This link joins a welding robot's shoulder to its elbow. Origin on the shoulder axis: y left, z up, angles from forward, mm.

- Shoulder reducer: output face at y −66, Ø135, centring bore Ø50, nine M10 on Ø90 at 0° and ±26°, every 120°, 8 mm pin 33 behind the axis; 1,500 N·m peak.
- Elbow reducer at z 605: same plane and pin, Ø100, bore Ø40, six M10 on Ø66 at ±20°, every 120°; 560 N·m peak.
- Bolts enter from the right, over curved steel plates 22 × 5.
- Other parts turn left of y −69. A wire feeder swings past, reaching y −79 at z 285.
- A 25 mm cable trunk enters at the foot; 20 and 14 mm cables leave at the top, shielded from spatter.
- M20 stop pins at z 122 and 492 take 36 kN sideways, 11 mm off their seats.
- Old grease leaves through both hub centres.
- On the right face, clamps at z 104 and 522 hold a 14 mm welding cable, each by two M5 screws 38 apart. An earth lead ends on an M5 screw at the top.
- As light as practical. 400 a year.

Peak torque, light weight and a protected cable way all point to a hollow beam. Sand-cast A356-T6 gives one at 400 a year, with a core for the inside.

At mid-length the beam is 122 mm wide and 112 mm deep, with walls of about 8 mm. A plain box of that size sees 12 MPa at 1,500 N·m; the bevelled section sees somewhat more. The left wall bows out to y −89 so that the feeder passes. Both ends are scooped open for the cables, with an arch at the foot.

The hubs are Ø208 and Ø160. Each has a machined face with a 4 mm pilot, and pockets 23 mm wide for the bolt plates, over 11 mm of metal. A tapped way through the middle lets grease out under a recess for a cap. The stop pins screw into bosses Ø40.

The wall alone can't hold these bosses. At the upper one, 36 kN acts 26 mm from the middle of the 8 mm wall, and these 940 N·m would bend the wall to some 500 MPa, while A356-T6 yields near 200. So each boss has a cast rib 20 mm thick on both sides, out to the beam's side walls and as deep as the boss, to y −114. With the wall, the upper rib is 32 mm deep. The load acts 38 mm from its middle, and these 1,370 N·m leave 450 in the rib at the boss's edge: 130 MPa, and 30 more from the direct load. At 16 mm the rib would reach 200. The ribs stay 6 mm clear of the cables and add about 0.25 kg.

CAD program (CadQuery, mm):

```python
"""Lower arm."""

import math
import cadquery as cq


def polar(radius, angle, centre=(0, 0)):
    return (centre[0] + radius * math.cos(math.radians(angle)), centre[1] + radius * math.sin(math.radians(angle)))


def ring(pcd, count, start=0, centre=(0, 0)):
    """Evenly spaced places on a bolt circle."""
    return [polar(pcd / 2, start + 360 * k / count, centre) for k in range(count)]


GROUP_ANGLES = (0, 120, 240)


def groups(pcd, spread):
    """Three groups of places on a bolt circle, one between each pair of a reducer's cranks."""
    return [polar(pcd / 2, middle + step) for middle in GROUP_ANGLES for step in spread]


def grid(us, vs):
    return [(u, v) for u in us for v in vs]


def about(centre, spots, turn=0):
    """Places moved to a centre and turned about it."""
    return [polar(math.hypot(u, v), math.degrees(math.atan2(v, u)) + turn, centre) for u, v in spots]


ARM = 605
STOCK = 3
LEAD_IN = 0.5
PLAY = 0.04  # on the diameter of a spigot that locates
PITCH = {3: 0.5, 4: 0.7, 5: 0.8, 6: 1, 8: 1.25, 10: 1.5, 20: 2.5, 32: 1.5}
TAP_DRILL = {3: 2.5, 4: 3.3, 5: 4.2, 6: 5, 8: 6.8, 10: 8.5, 20: 17.5, 32: 30.5}
CLEAR = {3: 3.4, 4: 4.5, 5: 5.5, 6: 6.6, 8: 9, 10: 11}
DRILL_POINT = 140
DOWEL = 8
DOWEL_DEPTH = 10
MARK, MARK_DEPTH, HUB_MARK_ANGLE = 6, 3, 200  # zero marks: a gauge key enters a notch on each side of a joint
GREASE_PLUG, EARTH_SCREW, EARTH_DEPTH = 6, 5, 11


class Reducer:
    """A geared unit with its own output bearing."""

    def __init__(self, output, pilot, output_spots, dowel):
        self.output = output
        self.pilot = pilot
        self.output_spots = output_spots
        self.dowel = dowel


J2_GEAR = Reducer(135, 50, groups(90, (-26, 0, 26)), (-33, 0))
J3_GEAR = Reducer(100, 40, groups(66, (-20, 20)), (-33, 0))
PILOT_HEIGHT = 4
CLIP_SCREW, CLIP_THREAD, POST_D = 6, 11, 14
LARGE_CLIP_REACH = 22
CLIP_BAR = 16
CLIP_BAR_SCREWS = (-16, 7)
STOP_PIN = 20
STOP_DEPTH = 28
STOP_BOSS = 40
STOP_RIB = 20  # thickness of the ribs that hold the stop pins' bosses
J2_BUFFER_R = 122
J3_BUFFER_R = 113
SHOULDER_HUB_R, ELBOW_HUB_R, HUB_OUTER, HUB_INNER, OUTPUT_Y = 104, 80, -100, -71, -66
CAP_D = 116
CAP_SEAT = -93
BOLT_SEAT = -77
OUTLET_SEAT = -84
BOLT_PLATE_WIDTH = 22
CAP_SPOTS = ring(84, 3, 60)
PILOT_WELL, PILOT_WELL_DEPTH = 16, 6  # leads the old grease to its outlet, and takes the head of the fixture's screw
ARM_WALL, ARM_ROUNDS = 8, (4, 10, 6)  # the rounds of its inner edge, crease and outer edge
ARM_ROWS = [(-45, 92, -73, -118, -182, 42), (10, 100, -73, -122, -187, 42), (70, 85, -73, -127, -193, 42), (140, 72, -76, -130, -197, 43), (230, 63, -84, -133, -201, 44),
            (330, 61, -89, -134, -201, 44), (430, 61, -88, -132, -196, 43), (520, 64, -79, -128, -188, 41), (600, 77, -73, -122, -181, 39)]
ARM_CLAMPS = [(104, -197), (522, -190)]  # z and y of the clamps' seats
ARM_EARTH_AT, ARM_EARTH_Z = (0, -169), 534
ARM_POST_AT, ARM_POST_END = (LARGE_CLIP_REACH, 75), -118  # under the arch, which lets a key in
ARM_BAR_Y, ARM_BAR_Z = -111, 517
CLAMP_PITCH = 38
CLAMP_LENGTH = 50


def across(y):
    """A workplane across the y axis, with x and z as its coordinates. It extrudes towards -y."""
    return cq.Workplane("XZ", origin=(0, y, 0))


def facing(side, at, u=0, v=0):
    """The place of a piece whose z points to that side."""
    origin, normal = {"+Y": ((u, at, v), (0, 1, 0)), "-Y": ((u, at, v), (0, -1, 0)), "+Z": ((u, v, at), (0, 0, 1))}[side]
    return cq.Location(cq.Plane(origin, (1, 0, 0), normal))


def outline(corners):
    """A sketch through corners (u, v), or (u, v, radius) where they are round."""
    sketch = cq.Sketch().polygon([c[:2] for c in corners + corners[:1]])
    for u, v, radius in (c for c in corners if len(c) > 2):
        sketch = sketch.reset().vertices(cq.NearestToPointSelector((u, v, 0))).fillet(radius)
    return sketch.reset()


def belt_line(plane, a, ra, b, rb):
    """The line of a band round two circles."""
    heading = math.degrees(math.atan2(b[1] - a[1], b[0] - a[0]))
    wrap = math.degrees(math.acos((ra - rb) / math.dist(a, b)))
    return (
        plane.moveTo(*polar(ra, heading + wrap, a))
        .threePointArc(polar(ra, heading + 180, a), polar(ra, heading - wrap, a))
        .lineTo(*polar(rb, heading - wrap, b))
        .threePointArc(polar(rb, heading, b), polar(rb, heading + wrap, b))
        .close()
    )


def bow(plane, centre, first, last, width):
    """A curved slot about a centre, from one place to another."""
    r = math.dist(centre, first)
    start, end = [math.degrees(math.atan2(v - centre[1], u - centre[0])) for u, v in (first, last)]
    end = start + (end - start) % 360
    middle, outer, inner = (start + end) / 2, r + width / 2, r - width / 2
    return (
        plane.moveTo(*polar(outer, start, centre))
        .threePointArc(polar(outer, middle, centre), polar(outer, end, centre))
        .threePointArc(polar(width / 2, end + 90, last), polar(inner, end, centre))
        .threePointArc(polar(inner, middle, centre), polar(inner, start, centre))
        .threePointArc(polar(width / 2, start - 90, first), polar(outer, start, centre))
        .close()
    )


def block(start, end, u0, u1, v0, v1):
    """A box between two y coordinates, over a range of x and of z."""
    return cq.Workplane("XY").box(u1 - u0, abs(end - start), v1 - v0, centered=False).translate((u0, min(start, end), v0))


def rod(start, end, d, spots=((0, 0),)):
    return across(start).pushPoints(spots).circle(d / 2).extrude(start - end)


def turned(profile, z=0):
    """Revolves a profile of (radius, y) corners about a line along y."""
    return cq.Workplane("XY", origin=(0, 0, z)).placeSketch(outline(profile)).revolve(360, (0, 0, 0), (0, 1, 0))


class Cut:
    """A machined feature, cut from one side between two coordinates.

    face: a flat of diameter d, or over d = (u0, u1, v0, v1); spigot: a flat out to `was`, round a pilot of diameter d;
    bore: a round pocket; drill, ream, tap (d: the thread), sink (a counterbore);
    notch: d wide, from one spot to the other; bow: d wide, on an arc about the first spot, between the other two."""

    def __init__(self, name, kind, side, top, floor, d, spots=((0, 0),), was=0):
        self.name = name
        self.kind = kind
        self.side = side
        self.top = top
        self.floor = floor
        self.d = d
        self.spots = spots
        self.was = was

    @property
    def depth(self):
        return abs(self.top - self.floor)


def drilled(d, depth):
    """The lower end of a drilled hole's profile."""
    return [(d / 2, -depth), (0, -depth - d / 2 / math.tan(math.radians(DRILL_POINT / 2)))]


def cut_profile(cut):
    r, depth = cut.d / 2, cut.depth
    if cut.kind == "spigot":
        return [(r - LEAD_IN, 0), (cut.was / 2, 0), (cut.was / 2, -depth), (r, -depth), (r, -LEAD_IN)]
    if cut.kind == "ream":
        return [(0, 0), (r + LEAD_IN, 0), (r, -LEAD_IN), (r, -depth), (r - 0.1, -depth), *drilled(cut.d - 0.2, depth + 2)]
    if cut.kind == "tap":
        return [(0, 0), (r, 0), (r, -depth), (TAP_DRILL[cut.d] / 2, -depth), *drilled(TAP_DRILL[cut.d], depth + 2 * PITCH[cut.d])]
    if cut.kind == "drill":
        return [(0, 0), (r, 0), *drilled(cut.d, depth)]
    return [(0, 0), (r, 0), (r, -depth), (0, -depth)]


def machine(part, cuts):
    """Takes the machined features off a part."""
    tools = []
    for cut in cuts:
        if isinstance(cut.d, tuple):
            tools.append(block(cut.top, cut.floor, *cut.d).val())
        elif cut.kind == "notch":
            tools.append(belt_line(across(cut.top), cut.spots[0], cut.d / 2, cut.spots[1], cut.d / 2).extrude(cut.top - cut.floor).val())
        elif cut.kind == "bow":
            tools.append(bow(across(cut.top), *cut.spots, cut.d).extrude(cut.top - cut.floor).val())
        else:
            tool = cq.Workplane("XZ").polyline(cut_profile(cut)).close().revolve(360, (0, 0, 0), (0, 1, 0)).val()
            tools += [tool.moved(facing(cut.side, cut.top, *spot)) for spot in cut.spots]
    return part.cut(cq.Workplane("XY").newObject(tools))


def bolt_group(gear):
    return gear.output_spots[:len(gear.output_spots) // len(GROUP_ANGLES)]


def bolt_arc(gear):
    """The ends of a group of output bolts."""
    first, *_, last = bolt_group(gear)
    return [first, last]


def hub_cuts(gear, z, radius):
    """One hub of the lower arm: a pilot, dowel and face for the reducer's output, and a capped recess for its bolts and grease outlet."""
    centre, tip = (0, z), OUTPUT_Y + PILOT_HEIGHT
    return [
        Cut("pilot face", "face", "+Y", tip + STOCK, tip, gear.pilot + 12, [centre]),
        Cut("output face", "spigot", "+Y", tip, OUTPUT_Y, gear.pilot - PLAY, [centre], was=gear.output + 4),
        Cut("dowel", "ream", "+Y", OUTPUT_Y, OUTPUT_Y - DOWEL_DEPTH, DOWEL, about(centre, [gear.dowel])),
        Cut("zero mark", "notch", "+Y", HUB_INNER + STOCK, HUB_INNER - MARK_DEPTH, MARK, [polar(r, HUB_MARK_ANGLE, centre) for r in (radius + 4, radius - 5)]),
        Cut("cap recess", "bore", "-Y", HUB_OUTER - 1, CAP_SEAT, CAP_D + 2, [centre]),
        Cut("bolts", "drill", "-Y", CAP_SEAT, tip + STOCK, CLEAR[10], about(centre, gear.output_spots)),
        *[Cut("plate seats", "bow", "-Y", CAP_SEAT, BOLT_SEAT, BOLT_PLATE_WIDTH + 1, [centre, *about(centre, bolt_arc(gear), turn)]) for turn in GROUP_ANGLES],
        Cut("plug seat", "sink", "-Y", CAP_SEAT, OUTLET_SEAT, 12, [centre]),
        Cut("grease way", "drill", "+Y", tip - PILOT_WELL_DEPTH, HUB_OUTER, TAP_DRILL[GREASE_PLUG], [centre]),
        Cut("grease outlet", "tap", "-Y", OUTLET_SEAT, OUTLET_SEAT + 10, GREASE_PLUG, [centre]),
        Cut("cap screws", "tap", "-Y", CAP_SEAT, CAP_SEAT + 8, 4, about(centre, CAP_SPOTS)),
    ]


ARM_BUFFERS = [(0, J2_BUFFER_R), (0, ARM - J3_BUFFER_R)]
ARM_CUTS = [
    *hub_cuts(J2_GEAR, 0, SHOULDER_HUB_R),
    *hub_cuts(J3_GEAR, ARM, ELBOW_HUB_R),
    Cut("buffer seats", "face", "+Y", HUB_INNER + STOCK, HUB_INNER, STOP_BOSS + 4, ARM_BUFFERS),
    Cut("stop pins", "tap", "+Y", HUB_INNER, HUB_INNER - STOP_DEPTH - 3, STOP_PIN, ARM_BUFFERS),
    Cut("earth screw", "tap", "+Z", ARM_EARTH_Z, ARM_EARTH_Z - EARTH_DEPTH, EARTH_SCREW, [ARM_EARTH_AT]),
    Cut("clip screw", "tap", "-Y", ARM_POST_END, ARM_POST_END + CLIP_THREAD, CLIP_SCREW, [ARM_POST_AT]),
    Cut("bar screws", "tap", "+Z", ARM_BAR_Z, ARM_BAR_Z - CLIP_THREAD, CLIP_SCREW, grid(CLIP_BAR_SCREWS, (ARM_BAR_Y,))),
    *[Cut("clamp seat", "face", "-Y", y - 5, y, (-40, 40, z - 10, z + 10)) for z, y in ARM_CLAMPS],
    *[Cut("clamp screws", "tap", "-Y", y, y + 13, 5, grid((-CLAMP_PITCH / 2, CLAMP_PITCH / 2), (z,))) for z, y in ARM_CLAMPS],
]


def arm_beam(less):
    """The bowed six-sided beam, or with `less` the room inside it."""
    sides = [(z, [(half - less, inner - less), (half - less - 1, crease + less / 6), (flat - less * 0.75, outer + less)]) for z, half, inner, crease, outer, flat in ARM_ROWS]
    sections = [
        cq.Wire.makePolygon([cq.Vector(u, v, z) for u, v in side + [(-u, v) for u, v in reversed(side)]], close=True)
        for z, side in sides
    ]
    beam = cq.Workplane(obj=cq.Solid.makeLoft(sections, False))
    for (_, y), radius in zip(sides[0][1], ARM_ROUNDS):
        beam = beam.edges().filter(
            lambda e: e.Length() > ARM and abs(min(e.startPoint(), e.endPoint(), key=lambda p: p.z).y - y) < 0.01
        ).fillet(radius)
    return beam


def arm_scoops():
    """What opens the beam's two ends over the hubs."""
    foot = outline([(HUB_OUTER - 0.5, -110), (HUB_OUTER - 0.5, 2, 12), (-136, 22, 60), (-215, 72), (-215, -110)])
    scoops = cq.Workplane("YZ", origin=(-140, 0, 0)).placeSketch(foot).extrude(280).rotate((0, 0, 0), (0, 1, 0), -15)
    scoops = scoops.union(turned([(0, HUB_OUTER - 0.5), (60, HUB_OUTER - 0.5), (61, -215), (0, -215)]))
    arch = [belt_line(across(y), (0, 0), hub, (36, 30), end).val() for y, hub, end in ((-112, 61, 49), (-215, 63, 58))]
    scoops = scoops.union(cq.Workplane(obj=cq.Solid.makeLoft(arch, True)))  # the arch over the trunk
    head = outline([(HUB_OUTER - 0.5, ARM + 10), (HUB_OUTER - 0.5, ARM - 14, 10), (-128, ARM - 38, 30), (-215, ARM - 44), (-215, ARM + 10)])
    scoops = scoops.union(cq.Workplane("YZ", origin=(-130, 0, 0)).placeSketch(head).extrude(260))
    return scoops.union(turned([(0, HUB_OUTER - 0.5), (60, HUB_OUTER - 0.5), (63, -215), (0, -215)], ARM))


def arm_casting():
    room = (
        arm_beam(ARM_WALL)
        .cut(rod(HUB_OUTER - 0.5, HUB_INNER, 2 * SHOULDER_HUB_R - 24))
        .cut(rod(HUB_OUTER - 0.5, HUB_INNER, 2 * ELBOW_HUB_R - 16, [(0, ARM)]))
        .cut(block(HUB_OUTER - 0.5, HUB_INNER, -110, 110, -50, 45))
        .cut(block(HUB_OUTER - 0.5, HUB_INNER, -110, 110, ARM - 40, ARM))
    )
    for _, z in ARM_BUFFERS:  # ribs from the stop pins' bosses to the side walls
        room = room.cut(block(HUB_INNER - STOP_DEPTH - 15, HUB_INNER, -110, 110, z - STOP_RIB / 2, z + STOP_RIB / 2))

    arm = arm_beam(0).cut(room.add(arm_scoops()))
    for gear, z, radius in ((J2_GEAR, 0, SHOULDER_HUB_R), (J3_GEAR, ARM, ELBOW_HUB_R)):
        pilot, face, well = gear.pilot / 2 + STOCK, OUTPUT_Y + STOCK, OUTPUT_Y + PILOT_HEIGHT - PILOT_WELL_DEPTH
        arm = arm.union(turned([(0, HUB_OUTER - 1), (radius - 1, HUB_OUTER - 1, 3), (radius, HUB_INNER, 1), (gear.output / 2, HUB_INNER), (gear.output / 2, face), (pilot, face),
                                (pilot, face + PILOT_HEIGHT), (PILOT_WELL / 2 + 1, face + PILOT_HEIGHT), (PILOT_WELL / 2, well), (0, well)], z))
    arm = arm.union(rod(HUB_INNER - STOP_DEPTH - 15, HUB_INNER + STOCK, STOP_BOSS, ARM_BUFFERS))  # bosses of the stop pins
    lug = cq.Workplane("XY", origin=(0, 0, ARM_EARTH_Z - 9))
    arm = arm.union(belt_line(lug, ARM_EARTH_AT, 6.5, (0, ARM_EARTH_AT[1] - 7), 7.5).extrude(9))  # earth lug
    arm = arm.union(rod(HUB_OUTER, ARM_POST_END, POST_D, [ARM_POST_AT]))
    arm = arm.union(block(HUB_INNER - 14, ARM_BAR_Y - CLIP_BAR / 2 + 1, -28, 28, ARM_BAR_Z - 17, ARM_BAR_Z).edges("|Y").fillet(3))  # ledge of the clips' bar
    for z, y in ARM_CLAMPS:
        arm = arm.union(block(y + 7, y - STOCK, -CLAMP_LENGTH / 2 - 2, CLAMP_LENGTH / 2 + 2, z - 8, z + 8).edges("|Y").fillet(3))
    return arm


result = machine(arm_casting(), ARM_CUTS)
```
